This is the lower end wall of a slim drive case, 49 mm wide outside and 46 mm inside, through which a 40 mm fan draws air and from which the motor's cable leaves. Measured forward from the case's back, the fan's axis is at 30 mm with screw holes 16 mm from it both ways, a 24 V header 11 mm left of the middle passes at 165 mm through an opening of 13 x 24 mm, the motor socket needs 18 x 32 mm at 218 mm with screws 25 mm before and behind, and the front cover is screwed on at 258 mm. A side cover has its screw at 195 mm, 8 mm above the underside; fingers must not reach the fan, and with the control unit, which uses the same wall, 1200 a year are wanted.

Cooling air, the 24 V supply and the motor's cable cross this wall, so its openings decide its layout. I laser cut it from 1 mm galvanised DX51D, fold it and spot weld it into the case by lips 14 mm deep.

The fan's opening is 36 mm across, inside the fan's 40 mm frame. Seven bars of 1.5 mm, cut from the same sheet at a pitch of 5 mm, leave gaps of 3.5 mm. Three bars with gaps of 8 mm would keep out the 12.5 mm probe of IP20, but ISO 13857 asks for 20 mm between such gaps and moving blades, and these lie only about 7 mm in. Gaps of 3.5 mm need only 2 mm to the blades, and the four further bars cost nearly a fifth of the open area.

Two screws at opposite corners hold the fan. Three slots of 32 x 6 mm further forward let air rise past the parts in front of the heat sink.

The motor socket and the front cover are held by screws that cut their thread in 3.2 mm holes, so no nuts are needed inside a case only 46 mm wide. The wall runs forward to 266 mm, which leaves 6.4 mm of sheet beyond the hole for the cover's screw.

The model, in build123d:

```python
"""Narrow bottom deck."""

import math
from build123d import *

SHEET = 1.5
BEND_R = {1: 1, SHEET: 2, 2: 2, 3: 3, 4: 4, 5: 5}  # inside radius for each thickness
PITCH = 25  # of a row, unless another is given
SMALL_PILOT, SMALL_CLEAR = 3.2, 4.6  # for 4.2 tapping screws
DRIVE_H = 380
DRIVE_D = 270
WIDE, NARROW = 149, 49
THIN = 1
FANS = {WIDE: (60, 25, 25, [(-33, 34), (33, 34)]), NARROW: (40, 20, 16, [(0, 30)])}  # size, thickness, half the hole pitch, places
CARRIER_Z = 222
FOOT_SCREWS = {WIDE: [(-60, 258), (60, 258)], NARROW: [(0, 258)]}
DECK_LIP = 14
SIDE_COVER_SCREWS = [(8, 195), (DRIVE_H - 8, 195), (DRIVE_H / 2, 13)]
COVER_PILOT = 1.8
BOARD_LIFT = 6
SUPPLY_Z = 165
TERMINAL_Z, TERMINAL_EARS = 218, {WIDE: [(-50, 0), (50, 0)], NARROW: [(0, -25), (0, 25)]}
TERMINAL_WINDOW = {WIDE: (74, 24), NARROW: (18, 32)}
SHIELD_SCREWS = [(-35, 163), (35, 163)]
CUT = Mode.SUBTRACT
PLANES = {"X": Plane.YZ, "Y": Plane.XZ, "Z": Plane.XY}
X, Y, Z = Vector(1, 0, 0), Vector(0, 1, 0), Vector(0, 0, 1)
AXES = {"X": X, "Y": Y, "Z": Z}
BOTH = (-1, 1)


def rounds(points, d):
    with BuildSketch() as sketch:
        with Locations(*points):
            Circle(d / 2)
    return sketch.sketch


def oblongs(points, w, h, r=0):
    with BuildSketch() as sketch:
        with Locations(*points):
            RectangleRounded(w, h, r) if r else Rectangle(w, h)
    return sketch.sketch


def grille(points, d, pitch, web):
    """Round openings, crossed by bars along x."""
    with BuildSketch() as sketch:
        with Locations(*points):
            Circle(d / 2)
            with Locations(*[(0, y) for y in row(d / 2 - pitch / 2, pitch)]):
                Rectangle(d, web, mode=CUT)
    return sketch.sketch


def folded(points, t):
    """Section of sheet t thick that lies left of the line through the points."""
    spots = [Vector(*p) for p in points]
    ways = [(b - a).normalized() for a, b in zip(spots, spots[1:])]
    with BuildSketch() as sketch:
        with BuildLine():
            for side in (0, t):
                last = spots[0] + Z.cross(ways[0]) * side
                for corner, a, b in zip(spots[1:], ways, ways[1:]):
                    hand = math.copysign(1, a.cross(b).Z)
                    radius = BEND_R[t] + (t if hand > 0 else 0)
                    centre = corner - a * radius * math.tan(math.radians(a.get_angle(b)) / 2) + Z.cross(a) * hand * radius
                    arc = [centre - Z.cross(way) * hand * (radius - hand * side) for way in (a, (a + b).normalized(), b)]
                    Line(last, arc[0])
                    ThreePointArc(*arc)
                    last = arc[2]
                Line(last, spots[-1] + Z.cross(ways[-1]) * side)
            for end in (0, -1):
                Line(spots[end], spots[end] + Z.cross(ways[end]) * t)
        make_face()
    return sketch.sketch


def row(reach, pitch=PITCH, between=False):
    """Places at even pitch within reach of the middle: through it, or halfway between those."""
    count = int(reach // pitch) + 1
    return [at for k in range(-count, count + 1) if abs(at := (k + 0.5 * between) * pitch) <= reach]


def about(at, points):
    return [(at[0] + x, at[1] + y) for x, y in points]


def prism(axis, sketch, start, end, mode=Mode.ADD):
    """Extrudes a sketch along an axis. It lies on the other two: X: y, z; Y: x, z; Z: x, y."""
    return extrude((Pos(AXES[axis] * start) * PLANES[axis].location * sketch).faces(), end - start, AXES[axis], mode=mode)


def holes(axis, points, d, start, end):
    prism(axis, rounds(points, d), start, end, CUT)


def channel(w, depth, t, middle=0):
    return folded([(middle - w / 2, depth), (middle - w / 2, 0), (middle + w / 2, 0), (middle + w / 2, depth)], t)


def relief_of(t):
    """How far a corner's relief reaches from the outer face: half a thickness past the bend."""
    return BEND_R[t] + 1.5 * t


def deck(w, reach, vents):
    """End wall of a drive, spot welded to the chassis' back and side."""
    inner = w - 2 * SHEET
    prism("Z", channel(inner, DECK_LIP, THIN), SHEET + relief_of(THIN), CARRIER_Z - 10)
    prism("X", folded([(0, reach), (0, SHEET), (DECK_LIP, SHEET)], THIN), 3 - inner / 2, inner / 2 - 3)
    prism("Y", oblongs([(x, z) for x in row(w / 2 - 20, 44) for z in vents], 40 if w == WIDE else 32, 6), 0, THIN, CUT)
    holes("X", SIDE_COVER_SCREWS[:1], COVER_PILOT, -w / 2, w / 2)


def fan_screws(w):
    return [(x + s * FANS[w][2], z + s * FANS[w][2]) for x, z in FANS[w][3] for s in BOTH]


w = NARROW

size, _, _, fans = FANS[w]
with BuildPart() as part:
    deck(w, DRIVE_D - 4, range(120, 140, 8))
    prism("Y", grille(fans, size - 4, 5, 1.5), 0, THIN, CUT)  # ISO 13857: gaps of up to 4 need 2 to the blades
    holes("Y", fan_screws(w), SMALL_CLEAR, 0, THIN)
    holes("Y", FOOT_SCREWS[w] + about((0, TERMINAL_Z), TERMINAL_EARS[w]) + SHIELD_SCREWS * (w == WIDE), SMALL_PILOT, 0, THIN)
    prism("Y", oblongs([(0, TERMINAL_Z)], *TERMINAL_WINDOW[w]), 0, THIN, CUT)
    prism("Y", oblongs([(BOARD_LIFT + 7.5 - w / 2, SUPPLY_Z)], 13, 24), 0, THIN, CUT)

result = part.part
```
